Inside our oil-filled arm joint, something has to hold the motor shaft's rear bearing and the holding brake. Put z = 0 on the shoulder in the housing, positive to the rear.

The housing's bore is 104 behind that shoulder and 85 ahead of it, with three M4 threads on a 94 circle. The bearing is 25 × 37 × 7 and starts at z 0, with a 0.3 shim behind it. The shaft's flat for the brake disc starts at z 11, and the disc stands 1 mm behind the brake's mounting face. The brake is 80 across, holds 2.5 N m and has three M3 screws on a 70 circle.

Three M3 standoffs for the circuit boards also need a footing near the rim. The motor's three phase wires and sensor lead must get through to the rear, outside the brake. Twenty-four a year.

The loads are small: 2.5 N m on the 70 circle is about 24 N a screw. What matters is that the bearing runs true to the housing, so the plate is turned from 6061-T6 with its rim and bearing seat on one axis. The holes and the opening are milled.

The plate rests on the shoulder. A rim of 103.88 would be too loose: its 0.12 of play in the 104 bore would let the bearing sit 0.06 off the housing's axis. So the rim is turned to 104 g6 (103.966 to 103.988), and the housing's designer is asked to hold the bore to 104 H7, after any anodising, over the 10 mm behind the shoulder. At the loosest that leaves 0.069 of play, which keeps the bearing within 0.035 of the axis. The plate is 10 thick, which puts the brake's face 1 mm ahead of its disc. The seat takes the bearing and its shim, and a lip of 34 mm bore behind them holds both in.

On the 94 circle, three clearance holes for the housing's screws alternate with three M3 threads for the standoffs. The wires pass through an opening 36 wide that starts 31 from the axis, in front of the brake's edge, and leaves at least 2 mm of rim.

CAD program (CadQuery, mm):

```python
"""Brake plate. The housing's shoulder, z = 0 in the brief, lies at z = 161 here; z rises to the rear."""

import cadquery as cq

CLEAR = {3: 3.4, 4: 4.5, 5: 5.5, 6: 6.6, 8: 9, 10: 11, 12: 13.5, 16: 17.5}
TIGHT = 0.012
SHIM = 0.3  # chosen at assembly to set a bearing pair's end play
MOD_BEARING = (25, 37, 7)
MOD_BEARING_Z = (94, 161)
BRAKE_PLATE_Z = 161
BRAKE_Z = 171
BRAKE_PCD = 70
REAR_BORE = 104
STANDOFF_PCD = 94

seat, rim = MOD_BEARING_Z[1] + MOD_BEARING[2] + SHIM, REAR_BORE - 0.023  # the rim is 104 g6, drawn at its middle size, for a bore of 104 H7

# motor leads
leads = (
    cq.Workplane("XY", origin=(0, (31 + 48) / 2, BRAKE_PLATE_Z))
    .rect(36, 48 - 31)
    .extrude(BRAKE_Z - BRAKE_PLATE_Z)
    .edges("|Z")
    .fillet(6)
)

plate = (
    cq.Workplane("XY", origin=(0, 0, BRAKE_PLATE_Z))
    .circle(rim / 2)
    .extrude(BRAKE_Z - BRAKE_PLATE_Z)
    .faces("<Z")
    .edges()
    .chamfer(0.8)
    .faces(">Z")
    .edges()
    .chamfer(0.5)
    # bearing seat
    .faces("<Z")
    .workplane(origin=(0, 0, BRAKE_PLATE_Z))
    .cboreHole(34, MOD_BEARING[1] - TIGHT, seat - BRAKE_PLATE_Z)
    .faces("<Z")
    .edges(cq.selectors.RadiusNthSelector(0))
    .chamfer(0.5)
    # standoff and brake screws
    .faces(">Z")
    .workplane(origin=(0, 0, BRAKE_Z))
    .polarArray(STANDOFF_PCD / 2, 60, 360, 3)
    .hole(CLEAR[4])
    .polarArray(BRAKE_PCD / 2, 30, 360, 3)
    .hole(3)
    .polarArray(STANDOFF_PCD / 2, 0, 360, 3)
    .hole(3)
    .cut(leads)
)

result = plate
```
